The eyes of a classroom robot are clear rings, lit from behind. Each needs a dark centre that stays dark while the ring glows. A robot has two, so 6,000 are needed a year.

Datum: the point where the axis of the ring's hole meets the ring's outer surface.

- The hole is 7 mm across and runs straight through.
- The ring's outer surface is part of a sphere of 46 mm radius. The sphere's centre lies 42.0 mm behind the datum and 18.8 mm to one side. The dark centre has to continue that surface.
- The ring is 2.5 mm thick there, measured square to its surface.
- Behind it 10 mm are free.
- No load but a child's finger.

A dark blue ABS plug does the job: it is opaque, moulds with a clean face and glues well to the clear ring.

It is 6.82 mm across, which leaves 0.09 mm all round for glue. Its front is cut from the same 46 mm sphere as the ring, so a finger feels no step. Because the sphere's centre is off to one side, the front slopes, and the plug is about 3 mm long on one side and 6 mm on the other. Its foot lies 4.6 mm behind the datum, so the glue has the whole length of the hole.

The plug is hollow from behind, with 1.2 mm at the side and 1.4 mm under the face. A solid one would be thick enough to sink at the front.

Nothing keys it in the round hole. The assembler turns it until the surfaces run into each other.

CAD program (CadQuery, mm):

```python
"""Pupil. Z runs outward along the axis of the hole; the datum lies at z = 43.6, and the sphere's centre off to -X."""

import math
import cadquery as cq

GLUE_GAP = 0.18
FAR = 70  # well beyond the plug's front
EYE_AT = (17, -8)
PUPIL_D = 7
EYE_DOME = (46, 1.6)


def eye_dome(sunk=0.0):
    radius, centre = EYE_DOME
    return cq.Workplane("XZ", origin=(-math.hypot(*EYE_AT), 0, centre)).sphere(radius - sunk)


PUPIL_FOOT = 39

foot = cq.Workplane("XY", origin=(0, 0, PUPIL_FOOT))
hollow = (
    foot.circle((PUPIL_D - 2.6) / 2)
    .extrude(FAR - PUPIL_FOOT, taper=1)
    .intersect(eye_dome(1.4))
)
pupil = (
    foot.circle((PUPIL_D - GLUE_GAP) / 2)
    .extrude(FAR - PUPIL_FOOT)
    .intersect(eye_dome())
    .cut(hollow)
)

result = pupil
```
